Needed: the part that carries a belt's drive down through a robot vacuum's body to a side brush. Zero is the top of a hollow tower on the body; heights below it are negative.

- The ABS tower is 9.4 mm across at the top. Its bore narrows evenly from 7.0 mm at the top to 6.3 mm at -33.5 mm, where it opens into the brush's well.
- The belt is round, 1.5 mm thick. Its middle runs 4.7 mm up on a diameter of 24 mm.
- The brush's hub has a socket from -33.9 to -41.5 mm: 6 mm round with two flats 4.8 mm apart at its top, narrowing evenly to 5.84 and 4.64 mm at its floor. A screw from below, 2.2 x 6.5 mm, holds it through a 1.6 mm floor.
- A rib of the housing lies 7.3 mm up and may back the part while that screw is driven.
- It passes 3 mN m at 100 rpm, among dust and hair.
- Each robot has two, so 400,000 a year.

Pulley and spindle can be a single acetal moulding, which saves a shaft and a press fit and runs in the ABS tower without a bush.

The spindle tapers like the bore, from about 6.7 to 6 mm, so the play stays near 0.3 mm along the whole length and both ends guide it against the belt's pull. A short boss, 8.8 mm across, runs on the tower's top and carries the weight. Below the tower the spindle has two flats that turn the brush, 4.6 mm apart at the top and 4.4 mm at the tip to suit the socket's taper, and a pilot hole for its screw.

A long core from above leaves a wall of about 1.4 mm, which cools quickly and stays straight. The pulley is 26 mm across and 4 mm high, with its groove at the belt's 24 mm, and two slides form it. It is hollow, with a 1.4 mm floor and four ribs. Its top stays 0.6 mm below the housing's rib.

The part in CadQuery (millimetres):

```python
"""Brush pulley. Heights are from the floor; the tower's top, the brief's zero, is at 50.5."""

import math
import cadquery as cq

THIN = 1.4
DRAFT = 1
RIB_DRAFT = 0.6
SMALL_PILOT = 1.75
END_PLAY = 0.2
BRUSH_WELL_Z = 17
TOWER_D = 9.4
TOWER_TOP = 50.5
SPINDLE_D, SPINDLE_FLATS, SPINDLE_TIP = 6, 4.6, 9
BELT_D = 1.5
BELT_Z = 55.2
BRUSH_PULLEY_D = 24
PULLEY_W = 4


def lean(height, draft=DRAFT):
    return abs(height) * math.tan(math.radians(draft))


def pin(d, root, tip, draft=DRAFT):
    """A round boss or core pin from height root to height tip, d across at its tip."""
    cone = cq.Solid.makeCone(
        d / 2 + lean(tip - root, draft),
        d / 2,
        abs(tip - root),
        cq.Vector(0, 0, root),
        cq.Vector(0, 0, tip - root),
    )
    return cq.Workplane(obj=cone)


def pilot(d, mouth, bottom):
    """The drafted hole that a tapping screw cuts into, d across half way down."""
    return pin(d - lean(bottom - mouth, RIB_DRAFT), mouth, bottom, RIB_DRAFT)


def belt_groove(d, z):
    """The groove for a round belt whose cord lies on diameter d."""
    r = 0.55 * BELT_D
    x = d / 2 - BELT_D / 2 + r
    return (
        cq.Workplane("XZ")
        .moveTo(x, z - r)
        .lineTo(x + 3, z - r - 0.3)
        .lineTo(x + 3, z + r + 0.3)
        .lineTo(x, z + r)
        .threePointArc((x - r, z), (x, z - r))
        .close()
        .revolve(360, (0, 0), (0, 1))
    )


def spindle_end(root, tip):
    """The flatted end of the spindle, full size at height root."""
    flats = (
        cq.Workplane(cq.Plane(origin=(0, 0, root), xDir=(1, 0, 0), normal=(0, 0, -1)))
        .rect(2 * SPINDLE_D, SPINDLE_FLATS)
        .extrude(root - tip, taper=RIB_DRAFT)
    )
    d = SPINDLE_D - 0.2 - 2 * lean(tip - root, RIB_DRAFT)
    return pin(d, root, tip, RIB_DRAFT).intersect(flats)


low, top, shoulder = BELT_Z - PULLEY_W / 2, BELT_Z + PULLEY_W / 2, BRUSH_WELL_Z - END_PLAY

ribs = (
    cq.Workplane("XY", origin=(0, 0, low + THIN))
    .polarArray(BRUSH_PULLEY_D / 4, 45, 360, 4)
    .rect(BRUSH_PULLEY_D / 3, 1)
    .extrude(top - low - THIN, taper=DRAFT)
)

pulley = (
    cq.Workplane("XY", origin=(0, 0, low))
    .circle(BRUSH_PULLEY_D / 2 + 1)
    .extrude(PULLEY_W)
    .cut(belt_groove(BRUSH_PULLEY_D, BELT_Z))
    .cut(pin(BRUSH_PULLEY_D - BELT_D - 2 * THIN, top, low + THIN))
    .union(ribs)
    .union(pin(TOWER_D - 0.6, low, TOWER_TOP + 0.05))  # runs on the tower's top
    .union(pin(SPINDLE_D + 0.8, low, top))
    .union(pin(SPINDLE_D, TOWER_TOP + 0.05, shoulder, RIB_DRAFT))
    .union(spindle_end(shoulder, SPINDLE_TIP))
    .cut(pin(3.3, top, shoulder + 1, RIB_DRAFT))
    .cut(pilot(SMALL_PILOT, SPINDLE_TIP, shoulder + 1))
)

result = pulley
```
